An octocopter of about 5 kg stands on four feet. At each one, a single piece joins a leg to a skid and rests on the ground.

- The skid is an 8 mm aluminium tube that runs right through, its axis 6.5 mm above the ground.
- The leg is an 8 mm tube whose end stops 5.5 mm from the skid's axis. The two axes meet, 6.6° off square. Seen along the skid, the leg leans inboard, 26° from upright.
- Both tubes must be held against sliding and turning, yet come out for replacement with hand tools.
- The same piece serves all four corners, with access from whichever side is convenient.
- Landing puts 55 N up through it. It meets grass, stones and tracks, 0 to 35 °C.
- We need 240 a year.

Two bores at 6.6° off square, joined by one slit, would need slides in a mould. At 240 a year it is printed in PA12 powder, which is tough enough for stones.

The barrel round the skid is 13 mm across, so it touches the ground with the skid's axis at 6.5 mm, and 2.45 mm of nylon takes the wear under the tube. It is 34 mm long. The leg sits 40 mm deep in a tapering sleeve, and a 9 mm web braces the corner between them.

A 1 mm slit runs up from the skid's bore through the whole sleeve. Two M2.5 screws, 7.5 mm either side of the leg's axis and 9.5 mm up the leg from the skid's axis, draw it shut on both 8.1 mm bores at once. Each screw has a hexagonal nut pocket on both faces, so it can go in from either side and one piece fits every corner.

The part in CadQuery (millimetres):

```python
"""Tee. The skid lies along x, and the leg rakes toward +x. On the aircraft z leans inboard with the leg, 26° from upright. Two screws draw the slit shut on both."""

from math import asin, cos, degrees, radians, sin
import cadquery as cq

M25_CLEAR = 2.9
LEG_LEAN = 26.5
LEG_SWING = 75
SKID_Z = 6.5
TEE_L, TEE_H, TEE_BORE, TEE_SLIT, TEE_SEAT, TEE_WEB, TEE_EAR_T, TEE_SCREW, TEE_POCKET = 34, 46, 8.1, 1, 5.5, 9, 6, (7.5, 9.5), 5.3
LEG_RAKE = degrees(asin(sin(radians(LEG_LEAN)) * cos(radians(LEG_SWING))))


def up_the_leg(body):
    return body.rotate((0, 0, 0), (0, 1, 0), LEG_RAKE)


skid = cq.Workplane("YZ").circle(SKID_Z).extrude(TEE_L / 2, both=True).edges("%CIRCLE").chamfer(1.2)
leg = (
    cq.Workplane("XZ")
    .polyline([(0, 0), (SKID_Z - 0.1, 0), (5.6, TEE_H), (0, TEE_H)])
    .close()
    .revolve(360, (0, 0), (0, 1))
)
outline = (
    cq.Sketch()
    .polygon([(-12.5, 0), (12.5, 0), (11.5, 13), (2, 22), (-2, 22), (-11.5, 13), (-12.5, 0)])
    .vertices()
    .fillet(2)
)
web = cq.Workplane("XZ").placeSketch(outline).extrude(TEE_WEB / 2, both=True)

skid_bore = cq.Workplane("YZ").circle(TEE_BORE / 2).extrude(TEE_L / 2, both=True)
slit = cq.Workplane("XY").box(TEE_L, TEE_SLIT, TEE_H + 2, centered=(True, True, False))
leg_bore = cq.Workplane("XY").workplane(offset=TEE_SEAT).circle(TEE_BORE / 2).extrude(TEE_H)

ears = [(TEE_SCREW[1], side * TEE_SCREW[0]) for side in (-1, 1)]
screws = cq.Workplane("ZX").pushPoints(ears).circle(M25_CLEAR / 2).extrude(10, both=True)
pockets = (  # a pocket for the nut, on either face
    cq.Workplane("ZX")
    .workplane(offset=TEE_EAR_T / 2)
    .pushPoints(ears)
    .polygon(6, TEE_POCKET / cos(radians(30)))
    .extrude(4)
)

result = (
    skid.union(up_the_leg(leg))
    .union(up_the_leg(web))
    .cut(skid_bore)
    .cut(slit)
    .cut(up_the_leg(leg_bore))
    .cut(up_the_leg(screws))
    .cut(up_the_leg(pockets))
    .cut(up_the_leg(pockets.mirror("XZ")))
)
```
